This part drives batter out of a pump chamber and lets the next portion in as it rises. Heights are from the chamber's floor.

1. Bore: 66 mm, polished steel, straight from 3.5 to 30 mm. The sealing edge rests at 25 mm and goes down 17 mm.
2. Below: a spring, 48 mm across, that bears at 36 mm with 16 to 34 N.
3. Above: a flat steel boss, 26 mm across, at 58 mm, pressing with up to 105 N.
4. A plastic pin holds the set together through the middle. Its stem is 4.9 mm, with a 5 mm square up to 42 mm and a 6.2 mm bead, 3 mm long, centred at 50 mm. It should seal there.
5. A thin flap valve lies against the underside at 36 mm. It has four 13 mm lobes, 14 mm from the axis.
6. 50 ml of 3 Pa·s batter must pass down through the part within 1.5 seconds, driven by suction that falls from 10 kPa to 4.7 kPa at the top of the stroke.
7. 3,000 a year; washed daily.

Silicone at 70 Shore A can seal the bore and still carry the rod, so lip and body are one compression moulding. The lip is 66.6 mm across, 0.6 mm over the bore, and 1.5 mm thick at its edge, so pressure spreads it outward.

A domed bell joins it to a stout hub, 31 mm at its foot and 26 mm at the top to match the boss. The thickness keeps the bell square under 105 N. A recess 49.5 mm across and 2.5 mm deep centres the spring.

Four 9 mm ports lie over the lobes. At 50 ml a second they lose about 2.8 kPa; 7 mm ports would lose 7.6 kPa, more than there is near the top of the stroke. They open at the foot of the hub, so batter lying lower stays behind and the last portions of a fill come short.

The pin's seat copies its stem, square and bead, 0.4 mm smaller, to seal. These small undercuts strip from the core.

The part in CadQuery (millimetres):

```python
"""Plunger; z = 0 is the lower edge of its lip, which rests 25 mm above the chamber's floor."""

import cadquery as cq

BOSS_L = 10
LIP_D = 66.6
LIP_T = 1.5
LIP_LAND = 1.5
BELL_H, BELL_R, HOLLOW_R, CEILING, SEAT_D, SEAT_DEPTH = 21, 22, 20, 11, 49.5, 2.5
HUB_BASE_D, HUB_TOP_D, HUB_H = 31, 26, 33  # stout, so that the bell stays square under the rod
PORTS, PORT_D, PORT_R, PORT_H = 4, 9, 14, 27
FLAPPER_T = 1
STEM_D = 4.9
SQUARE = 5
SQUARE_L = 7
BEAD_D, BEAD_Z, BEAD_L = 6.2, 15, 3
STEM_GRIP, FLAPPER_SQUEEZE = 0.4, 0.15  # the rubber seals on the stem and under its head
STEM_L = FLAPPER_T - FLAPPER_SQUEEZE + HUB_H - CEILING


def stem(less=0):
    """The retainer's square, shank and bead, from under the flapper to the top of the boss; less gives its tight seat in the rubber."""
    r, bead, low, high = (STEM_D - less) / 2, (BEAD_D - less) / 2, BEAD_Z - BEAD_L / 2, BEAD_Z + BEAD_L / 2
    square = (
        cq.Workplane("XY")
        .box(SQUARE - less, SQUARE - less, SQUARE_L, centered=(True, True, False))
        .rotate((0, 0, 0), (0, 0, 1), 45)
    )
    return (
        cq.Workplane("XZ")
        .polyline([(0, 0), (r, 0), (r, low), (bead, low + 0.4), (bead, high - 1.4), (r, high), (r, STEM_L + BOSS_L), (0, STEM_L + BOSS_L)])
        .close()
        .revolve(360, (0, 0, 0), (0, 1, 0))
        .union(square)
    )


def plunger_body():
    return (
        cq.Workplane("XZ")
        .moveTo(HUB_BASE_D / 2, BELL_H)
        .lineTo(HUB_TOP_D / 2, HUB_H)
        .lineTo(0, HUB_H)
        .lineTo(0, 0)
        .lineTo(LIP_D / 2, 0)
        .lineTo(LIP_D / 2, LIP_LAND)
        .radiusArc((HUB_BASE_D / 2, BELL_H), -BELL_R)
        .close()
        .revolve(360, (0, 0, 0), (0, 1, 0))
    )


def plunger_core():
    """The hollow of the bell with the spring's seat, the ports, which come out at the foot of the hub, and the retainer's seat."""
    mouth, seat, shank = LIP_D / 2 - LIP_T, SEAT_D / 2, stem(STEM_GRIP)
    ports = (
        cq.Workplane("XY")
        .polarArray(PORT_R, 0, 360, PORTS)
        .circle(PORT_D / 2)
        .extrude(PORT_H)
        .faces(">Z")
        .edges()
        .fillet(PORT_D / 2 - 0.5)
    )
    hollow = (
        cq.Workplane("XZ")
        .moveTo(0, 0)
        .lineTo(0, CEILING)
        .lineTo(seat, CEILING)
        .lineTo(seat, CEILING - SEAT_DEPTH)
        .radiusArc((mouth, 0), HOLLOW_R)
        .close()
        .revolve(360, (0, 0, 0), (0, 1, 0))
    )
    return hollow.union(ports).union(shank.translate((0, 0, HUB_H - STEM_L)))


result = plunger_body().cut(plunger_core())
```
